Each half of a balance's pan rests on one hinged frame, which stays still in weighing and sinks under overload. In mm from the pan's centre at hinge height, it carries rubber dampers at (154, ±101), seated at z = 21.5 on 9 mm stems with a barb 10 mm lower, and turns on 5 mm pins at x = 40 in channels 25 mm wide, centred on y = ±86. Its inner end lifts two sprung rods at (0, ±86), with 8 mm heads and 4 mm cross pins 24 mm long; a second frame, turned by 180°, lifts the same pins. Each rod resists with up to 400 N, and after sinking 2 mm the frame must land on buffers at (149, ±93), z = -9, which take an 800 N overload. Full load, 159 N, may stand on one damper. The ceiling is at z = 11.5, with 22 mm holes for the damper seats. Output is 4,000 a year.

One casting should serve both sides, so the forks are offset. At one rod the pair of tongues stands close to the head, at the other it stands wide. Turned by 180°, two frames mesh with 0.5 mm between tongues, and both lift on the rod's axis without tipping it.

The frame is a U, die cast in A380, 24 mm wide and 16 mm deep, open below with 3.2 mm walls. An open section twists easily when all the load stands on one damper, so diagonal ribs 2.8 mm thick divide the arms and the crossbar. At the hinge a rod's 400 N x 40 mm on a section modulus of about 290 mm³ gives 55 MPa.

The underside lies 2 mm above the buffers, and a solid web beside each damper post meets them. The posts have stepped holes in which the damper's barb catches.

After casting, the hinge bores are reamed to 5.1 mm to turn freely, and a disc cutter opens the 4.05 mm fork slots for the 4 mm pins.

The model, in CadQuery:

```python
"""Pan frame. Heights count from the bench, 98 mm below the hinge axis."""

from math import atan2, degrees, radians, tan
import cadquery as cq

BASE_W = 248
DAMPER_X = 154
DAMPER_Y = 101
DAMPER_Z = 119.5
SOCKET_Z = 109.5
PIVOT_X = 40
PIVOT_Z = 98
PIVOT_BORE = 5.1
CHANNEL_Y = 86
FRAME_Z, FRAME_TOP, FRAME_W, FRAME_WALL, BRACE_T, CORNER_WEB_Y = 91, 107, 24, 3.2, 2.8, 72
FORK_TIP, FORK_ROOT, FORK_W, TONGUE_ROOT, TONGUE_W, TONGUE_GAP = -7, 2.5, 4.05, 12, 3.5, 0.5
SIDES = (-1, 1)
UP = (0, 0, 1)
RODS = [s * CHANNEL_Y for s in SIDES]


def block(x, y, length, width, radius, z0, z1, draft):
    outline = cq.Sketch().rect(length, width).vertices().fillet(radius)
    return cq.Workplane("XY", origin=(x, y, z0)).placeSketch(outline).extrude(z1 - z0, taper=draft)


def post(places, tip_d, z0, z1, draft):
    root_d = tip_d + 2 * abs(z1 - z0) * tan(radians(draft))
    cone = cq.Solid.makeCone(root_d / 2, tip_d / 2, abs(z1 - z0), cq.Vector(0, 0, 0), cq.Vector(0, 0, z1 - z0))
    return cq.Workplane("XY", origin=(0, 0, z0)).pushPoints(places).eachpoint(lambda loc: cone.moved(loc))


def braced_pocket(x, y, length, width, braces, z0, z1, draft):
    """A pocket that diagonal ribs divide, so that the open section resists twist; each brace is a pair of points."""
    cells = cq.Sketch().push([(x, y)]).rect(length, width)
    for a, b in braces:
        run = b - a
        cells = cells.push([cq.Location(a + run * 0.5)]).rect(
            run.Length + 2 * BRACE_T, BRACE_T, degrees(atan2(run.y, run.x)), mode="s"
        )
    cells = cells.reset().vertices().fillet(2)
    return cq.Workplane("XY", origin=(0, 0, z0)).placeSketch(cells).extrude(z1 - z0, taper=draft)


def zigzag(start, end, width, count):
    start, end = cq.Vector(*start), cq.Vector(*end)
    step = (end - start) * (1 / count)
    across = step.normalized().cross(cq.Vector(*UP))
    points = [start + step * k + across * (width / 2 * (-1) ** k) for k in range(count + 1)]
    return list(zip(points, points[1:]))


def frame_casting():
    half, room, roof = FRAME_W / 2, FRAME_W - 2 * FRAME_WALL, FRAME_TOP - 3
    x0, x1, x2, y0, y1 = TONGUE_ROOT, DAMPER_X - half, PIVOT_X + 8, CHANNEL_Y - half, CHANNEL_Y + half
    posts = [(DAMPER_X, s * DAMPER_Y) for s in SIDES]
    # A pair of tongues straddles each rod, close at the front and wide at the rear, so that two like frames mesh and each lifts on the rod's axis
    wide = half - TONGUE_W / 2
    tongues = [
        ((x0 + FORK_TIP) / 2, y + s * reach)
        for y, reach in zip(RODS, (wide - TONGUE_W - TONGUE_GAP, wide))
        for s in SIDES
    ]
    plan = (
        cq.Sketch()
        .push([((x0 + x1 + FRAME_W) / 2, 0)])
        .rect(x1 + FRAME_W - x0, 2 * y1)
        .push([((x0 + x1) / 2, 0)])
        .rect(x1 - x0, 2 * y0, mode="s")
        .push(tongues)
        .rect(x0 - FORK_TIP, TONGUE_W)
        .reset()
        .clean()
        .vertices(cq.selectors.BoxSelector((x0 + 1, -BASE_W, -1), (BASE_W, BASE_W, 1)))
        .fillet(4)
        .reset()
        .vertices(cq.selectors.BoxSelector((-BASE_W, -BASE_W, -1), (x0 + 1, BASE_W, 1)))
        .fillet(1.2)
        .reset()
    )
    frame = (
        cq.Workplane("XY", origin=(0, 0, FRAME_Z))
        .placeSketch(plan)
        .extrude(FRAME_TOP - FRAME_Z, taper=1.2)
        .union(post(posts, 16, FRAME_Z, DAMPER_Z, 1))
    )
    # Pockets; the web beside each damper's post lands on the buffer
    for s, y in zip(SIDES, RODS):
        start, end = (x2 + BRACE_T, y), (x1, y)
        braces = zigzag(start, end, s * (room + BRACE_T), 4)
        frame = (
            frame
            .cut(block((x0 + FRAME_WALL + x2) / 2, y, x2 - x0 - FRAME_WALL, room, 2.5, FRAME_Z, roof, 2.7))
            .cut(braced_pocket((start[0] + x1) / 2, y, x1 - start[0], room, braces, FRAME_Z, roof, 2.7))
            .cut(block(DAMPER_X, s * (CORNER_WEB_Y + 11), room, 17, 2.5, FRAME_Z, roof, 2.7))
        )
    span = CORNER_WEB_Y - 2.5
    braces = zigzag((DAMPER_X, -span), (DAMPER_X, span), room + BRACE_T, 6)
    return (
        frame
        .cut(braced_pocket(DAMPER_X, 0, room, 2 * span, braces, FRAME_Z, roof, 2.7))
        .faces("|Z")
        .filter(lambda f: abs(f.Center().z - roof) < 1e-3)
        .edges()
        .fillet(1)
        .cut(post(posts, 10, FRAME_Z, SOCKET_Z, 2.5))
        .cut(post(posts, 8, DAMPER_Z, SOCKET_Z, 3))
    )


pivot = (
    cq.Workplane("XZ", origin=(PIVOT_X, 0, PIVOT_Z))
    .circle(PIVOT_BORE / 2)
    .extrude(DAMPER_Y, both=True)
)
fork = cq.Workplane("XY").box(20, BASE_W, FORK_W).translate((FORK_ROOT - 10, 0, PIVOT_Z))

result = frame_casting().cut(pivot).cut(fork)
```
